In a robot's shoulder, this piece joins a reducer's output to an aluminium crank and at the same time carries one leg of the upper arm. Take the crank's seat as datum: the crank offers a 120 mm pilot bore, 3 mm deep, and M10 threads. The reducer's output is 130 mm across, its face lies 41 mm away, and nine M10 screws on a 92 mm circle come through it. Crank and output each have a 12 mm dowel hole on that circle, midway between the same two screws. The arm's ball bearing, 120 × 150 × 16 mm, sits between 17 and 33 mm, in a 150 mm bore that runs on past the reducer's face. Peak torque is 1,960 N m, in both directions. Grease must pass through the middle. One goes into each of 150 robots a year.

Nine long screws can clamp reducer, hub and crank as one stack, so the hub needs only plain holes. At about 45 kN a screw and a friction of 0.15, the joint holds 9 × 45 × 0.15 × 46 = 2,800 N m, above the peak. A 12 mm dowel hole in each end clocks the parts.

I turn it from C45, which stands the clamping pressure and gives a hard enough seat for the bearing. The outside is 120 mm and ground. Its first 10 mm are 0.04 mm smaller, so they enter the crank's pilot and the bearing slides over them before it grips.

A shoulder at 33 mm stops the bearing. Behind it a 140 mm flange clears the arm's 150 mm bore by 5 mm and holds a recess of 130 mm, 4 mm deep, that centres the reducer. A 60 mm bore lets the grease through.

The model, in CadQuery:

```python
"""Crank hub."""

import math
import cadquery as cq

LEAD = 0.5  # lead-in chamfer
SLIP = 0.04  # a made spigot is this much under its bore
M = {10: 11}  # ISO 4762: clearance hole
CARRIER_FACE = 86
LEG_OUT = 90
HUB_D = 120
HUB_SEAT = 45
HUB_BEARING_Y = 62
SHOULDER_RV = {"out_d": 130, "out_circle": 92, "out_screws": 9}
B6824 = (120, 150, 16)
POINT = math.tan(math.radians(20))  # a 140 degree drill


def polar(r, angle):
    return r * math.cos(math.radians(angle)), r * math.sin(math.radians(angle))


def spun(points, spot=(0, 0, 0)):
    """A turned piece standing on spot, from half its section (radius, z)."""
    return cq.Workplane("XZ", origin=spot).polyline(points).close().revolve(360, (0, 0, 0), (0, 1, 0))


HUB_L, HUB_SHOULDER = LEG_OUT - HUB_SEAT, HUB_BEARING_Y + B6824[2] - HUB_SEAT
HUB_FACE = CARRIER_FACE - HUB_SEAT
SPIGOT_R = (HUB_D - SLIP) / 2
RECESS_R = SHOULDER_RV["out_d"] / 2
CRANK_HUB = [
    (30, LEAD), (30 + LEAD, 0),
    (SPIGOT_R - LEAD, 0), (SPIGOT_R, LEAD),
    (SPIGOT_R, 10), (HUB_D / 2, 10.5),
    (HUB_D / 2, HUB_SHOULDER), (64, HUB_SHOULDER), (64, HUB_SHOULDER + 2),
    (70 - LEAD, HUB_SHOULDER + 2), (70, HUB_SHOULDER + 2 + LEAD),
    (70, HUB_L - LEAD), (70 - LEAD, HUB_L),
    (RECESS_R + LEAD, HUB_L), (RECESS_R, HUB_L - LEAD),
    (RECESS_R, HUB_FACE),
    (30 + LEAD, HUB_FACE), (30, HUB_FACE - LEAD),
]

# carrier screws
screws = (
    cq.Workplane("XY", origin=(0, 0, -1))
    .polarArray(SHOULDER_RV["out_circle"] / 2, 0, 360, SHOULDER_RV["out_screws"])
    .circle(M[10] / 2)
    .extrude(HUB_FACE + 2)
)

# The dowel that clocks a reducer's output stands midway between two of its screws.
dowel_x, dowel_y = polar(SHOULDER_RV["out_circle"] / 2, -180 / SHOULDER_RV["out_screws"])

# carrier dowel: reamed 12 x 16, over its drilled core
r, core, depth = 6, 5.9, 16
carrier_dowel = spun(
    [(0, 0), (r, 0), (r, -depth), (core, -depth), (core, -depth - 1), (0, -depth - 1 - core * POINT)],
    (dowel_x, dowel_y, HUB_FACE),
)

# crank dowel: an H7 bore with a lead-in
crank_dowel = spun(
    [(0, 0), (r + LEAD, 0), (r, LEAD), (r, 15), (0, 15)],
    (dowel_x, dowel_y, 0),
)

result = spun(CRANK_HUB).cut(screws).cut(carrier_dowel).cut(crank_dowel)
```
